- Keeps a racking screw from turning until the crank's socket presses this part back.
- Datum: the screw's axis, and the front face of a fixed collar on it.
- The screw's end is a 17 mm square from 9 to 30 mm in front of the collar; between them it is 16 mm round.
- Locked, the part's rear face is 12 mm in front of the collar; pressed, it meets the collar. At least 10 mm of square must stay free for the crank.
- It is carried by a guide pin 40 mm below the axis, and moves an interlock rod 80 mm below. Both end in M8 studs. The pin has a 28 mm collar behind the part, inside a return spring 34 mm across.
- The screw's pitch is 10 mm; it must lock at least every 1.5 mm of travel.
- Loads: 37.5 N m on the locked square (250 N on a 150 mm crank); a 400 N push while the rod is blocked.
- 600 a year, indoors.

The plate must leave the square before it reaches the collar. The square ends 9 mm in front of the collar, so a 6 mm plate is free after 9 mm of its 12 mm stroke and has 3 mm in hand. Locked, it leaves 12 mm of square for the crank.

A plain square hole would lock every quarter turn, or 2.5 mm of travel. Two squares of 17.6 mm, turned by 45 degrees, make an eight-pointed hole that locks every 1.25 mm.

The outline joins three rounds: 33 mm radius at the screw, where the socket presses, 27 mm at the guide pin, which covers the spring, and 13 mm at the rod. With the rod blocked, 400 N acts 26 mm from the pin's collar on a section 47 mm wide: 10,400 / 283 = 37 MPa. Even if the guide pin alone held the locked screw, it would take 37.5 / 0.04 = 940 N.

S235 is enough. The plate is laser-cut, its two 8.2 mm stud holes are drilled, and it is zinc-plated.

The model, in OpenSCAD:

```openscad
// Lock plate. Its eight-pointed hole takes the screw's square at each eighth of a turn.

$fn = 192;

ZERO = [0, 0];
SCREW_Z = 670;
LOCK_T = 6;
LOCK_PIN_Z = 630;
LOCK_ROD_Z = 590;

pin = [0, LOCK_PIN_Z - SCREW_Z];
rod = [0, LOCK_ROD_Z - SCREW_Z];

module window(width, height, radius) {
    offset(r = radius)
        square([width - 2 * radius, height - 2 * radius], center = true);
}

// A hub [centre, radius] with a tapering arm to each end [centre, radius].
module lever(hub, ends) {
    for (end = ends)
        hull()
            for (round = [hub, end])
                translate(round[0]) circle(r = round[1]);
}

module holes(diameter, centres) {
    for (centre = centres)
        translate(centre) circle(d = diameter);
}

linear_extrude(height = LOCK_T)
    difference() {
        lever([pin, 27], [[ZERO, 33], [rod, 13]]);
        for (turn = [0, 45])
            rotate(turn) window(17.6, 17.6, 1);
        holes(8.2, [pin, rod]);
    }
```
